- What the rider's hand holds on a practice scooter, through spins and landings.
- Datum: the cut end of the crossbar; lengths run inward unless stated.
- Crossbar: anodised tube, 22.2 mm outside, free for 190 mm from its end.
- Bar end: a hard cap on the tube's end face. Its head is 25 mm across. A bead, 26.6 mm across, has its outer face 1.1 mm outside the tube's end. The cap is knocked in after this part is on, and this part should help to hold it.
- The hand pushes down with 400 N, twists, and must not slide off the end.
- Replaceable.
- Sweat, dust, bare skin.
- Two per scooter: 60,000 a year.

Soft TPE holds by its own stretch, without glue or a clamp, and can be pulled off again once the cap is out. The bore is 21 mm, so the 22.2 mm bar stretches it by 6%; a bevelled mouth starts it on.

The body is 27 mm across, 3 mm thick and 116.5 mm long, enough for a hand. Thirty-three ring grooves, 0.6 mm deep at 3 mm pitch, give hold. Four plain spines interrupt them; the mould parts along two, so the ribs release. A 31.5 mm flange keeps the hand from sliding off the end.

The grip reaches 2.5 mm past the tube. There a recess takes the cap's bead, and a lip with a 25.6 mm opening catches it by 0.5 mm all round. A stretched lip would lose that catch, so over the last 15 mm the bore widens to the bar's size.

It is injection moulded on a long core and blown off with air.

CAD program (FreeCAD, mm):

```python
"""Grip. Along Z from its bevelled mouth: ring grooves between four plain spines, and a flange whose lip keeps the bar end in."""

import FreeCAD as App
import Part
from FreeCAD import Vector
from math import radians, tan

EDGE = 1
BAR_D = 22.2
BAR_L = 430
GRIP_D, GRIP_L, GRIP_Y, MOUTH_D, MOUTH_L = 27, 116.5, 101, 24.5, 2
GRIP_BORE = 21  # it stretches onto the 22.2 bar
RELIEF_L = 15  # under the flange the bore widens to the bar's size, so that the lip is not stretched
FLANGE_D, FLARE_AT, FLANGE_AT, FLANGE_END = 31.5, 106.5, 110, 114
GRIP_GROOVES, GRIP_PITCH, GRIP_FIRST, GRIP_GROOVE_W, GRIP_GROOVE_DEPTH, GRIP_FLANK = 33, 3, 5, 1, 0.6, 25
SPINES, SPINE_W, SPINE_FLAT = 4, 3, 0.15
GRIP_EDGE_R, SHOULDER_BULGE = 1.2, 0.6
CAP_D = 25
CAP_GAP = 0.3
CAP_RIM = GRIP_Y + GRIP_L - BAR_L / 2
BEAD_R, BEAD_H = 13.3, 1.1  # snaps behind the grip's lip

ORIGIN, Z_AXIS = Vector(0, 0, 0), Vector(0, 0, 1)


def lean(height, angle):
    """How far a drafted wall leans over its height."""
    return height * tan(radians(angle))


r, seat, lip_r = GRIP_D / 2, GRIP_L - CAP_RIM, CAP_D / 2 + CAP_GAP
half_lean = lean(GRIP_GROOVE_DEPTH, GRIP_FLANK)
ribbed = GRIP_GROOVES * GRIP_PITCH

points = [Vector(x, 0, z) for x, z in [
    (lip_r, GRIP_L), (lip_r, seat + BEAD_H), (BEAD_R, seat + BEAD_H), (BEAD_R, seat), (BAR_D / 2, seat),
    (GRIP_BORE / 2, seat - RELIEF_L), (GRIP_BORE / 2, EDGE),
    (BAR_D / 2, 0), (MOUTH_D / 2, 0), (r, MOUTH_L), (r, FLARE_AT), (FLANGE_D / 2, FLANGE_AT), (FLANGE_D / 2, FLANGE_END),
]]
start, end = points[-1], points[0]
chord = end - start
outward = Vector(chord.z, 0, -chord.x).normalize()
shoulder = Part.Arc(start, (start + end) * 0.5 + outward * SHOULDER_BULGE, end).toShape()
profile = Part.Face(Part.Wire(Part.makePolygon(points).Edges + [shoulder]))
grip = profile.revolve(ORIGIN, Z_AXIS, 360)

# the outermost circles are the corners at the mouth, the flare and the flange
corners = [e for e in grip.Edges if isinstance(e.Curve, Part.Circle) and e.Curve.Radius > r - 0.01]
grip = grip.makeFillet(GRIP_EDGE_R, corners)

# each groove's profile reaches as far outside the grip as inside it
inner, outer = r - GRIP_GROOVE_DEPTH, r + GRIP_GROOVE_DEPTH
floor_z, top_z = GRIP_GROOVE_W / 2 - half_lean, GRIP_GROOVE_W / 2 + half_lean
groove_profile = Part.Face(Part.makePolygon([
    Vector(inner, 0, GRIP_FIRST - floor_z),
    Vector(outer, 0, GRIP_FIRST - top_z),
    Vector(outer, 0, GRIP_FIRST + top_z),
    Vector(inner, 0, GRIP_FIRST + floor_z),
    Vector(inner, 0, GRIP_FIRST - floor_z),
]))
groove = groove_profile.revolve(ORIGIN, Z_AXIS, 360)
grooves = [groove.translated(Vector(0, 0, k * GRIP_PITCH)) for k in range(GRIP_GROOVES)]

spine = Part.makeBox(
    2 * GRIP_GROOVE_DEPTH, SPINE_W, ribbed,
    Vector(r - SPINE_FLAT - 2 * GRIP_GROOVE_DEPTH, -SPINE_W / 2, GRIP_FIRST - GRIP_PITCH / 2),
)
spines = [spine.rotated(ORIGIN, Z_AXIS, k * 360 / SPINES) for k in range(SPINES)]

result = grip.cut(grooves).fuse(spines)
Part.show(result)
```
